The turning part of a reluctance motor is a thin toothed ring between an outer and an inner stator. It is built from this part, in one pile of 48 mm for the motor and one of 4 mm for its position sensor.

Neighbours, from the motor axis:
- outer stator bore 70.3 mm, inner stator 57.7 mm diameter, air gaps 0.15 mm;
- stator teeth 3.6° apart, with round grooves of 1.4 mm outside and 1.15 mm inside;
- two 3 mm dowels at radius 32 mm, at 18° and 198°. They carry the torque, 9.8 N m at peak. Their distance of 64 mm may be off by 0.12 mm;
- ten M2.5 screws at radius 32 mm, every 36° from 0°, in sleeves of 2.8 mm. They must not carry torque.

Flux crosses the ring radially and pulses at 450 Hz. Yearly need: 41,600.

Each sheet is a ring of 70 by 58 mm with 100 teeth on both edges, in line with each other so that flux runs straight across. The steel is 0.5 mm M400-50A, thin enough for 450 Hz. At 41,600 a year it is stamped, and the teeth are ground in the bonded stack to hold the 0.15 mm gaps.

The dowels each take 9.8 / 0.064 = 153 N. One sits in a round hole of 3.02 mm. The other has a radial slot, 3.02 mm across and 3.32 mm long: close in the direction of the torque, free along the line between the dowels, where their distance varies. Two round holes would jam.

Screw holes are 3.2 mm, which leaves 0.4 mm of play round the sleeves, so the screws only clamp. All holes lie behind teeth, not grooves. Even so, just 0.9 mm of steel is left between a screw hole and the nearest groove.

CAD program (CadQuery, mm):

```python
"""Rotor lamination. The sheet of the motor's rotor ring and of the resolver's."""

import math
import cadquery as cq

DOWEL_SLIP = 3.02
SHEET = 0.5
TEETH = 100
TOOTH_ANGLE = 360 / TEETH
ROTOR_D = 70
ROTOR_BORE = 58
OUTER_GROOVE_D, INNER_GROOVE_D = 1.4, 1.15  # round gaps between the teeth
TIE_R = 32
TIE_COUNT = 10
TIE_HOLE = 3.2
ROTOR_PIN_COUNT = 2
ROTOR_PIN_AT = 180 / TIE_COUNT
PIN_TRAVEL = 0.3  # each second dowel lies in a radial slot of the sheets: close across, for the torque, and free along, for the dowels' distance


def polar(radius, angle):
    return radius * math.cos(math.radians(angle)), radius * math.sin(math.radians(angle))


def bolt_circle(radius, count, start=0):
    return [polar(radius, start + 360 * k / count) for k in range(count)]


TIE_SCREWS = bolt_circle(TIE_R, TIE_COUNT)
ROTOR_PINS = bolt_circle(TIE_R, ROTOR_PIN_COUNT, ROTOR_PIN_AT)
HOLE_PIN, SLOT_PIN = ROTOR_PINS

sheet = cq.Workplane("XY").circle(ROTOR_D / 2).circle(ROTOR_BORE / 2).extrude(SHEET)
for d, groove in ((ROTOR_D, OUTER_GROOVE_D), (ROTOR_BORE, INNER_GROOVE_D)):
    sheet = sheet.polarArray(d / 2, TOOTH_ANGLE / 2, 360, TEETH).circle(groove / 2).cutBlind(SHEET)

result = (
    sheet
    .pushPoints(TIE_SCREWS).circle(TIE_HOLE / 2).cutBlind(SHEET)
    .pushPoints([HOLE_PIN]).circle(DOWEL_SLIP / 2).cutBlind(SHEET)
    .pushPoints([SLOT_PIN]).slot2D(PIN_TRAVEL + DOWEL_SLIP, DOWEL_SLIP, ROTOR_PIN_AT).cutBlind(SHEET)
)
```
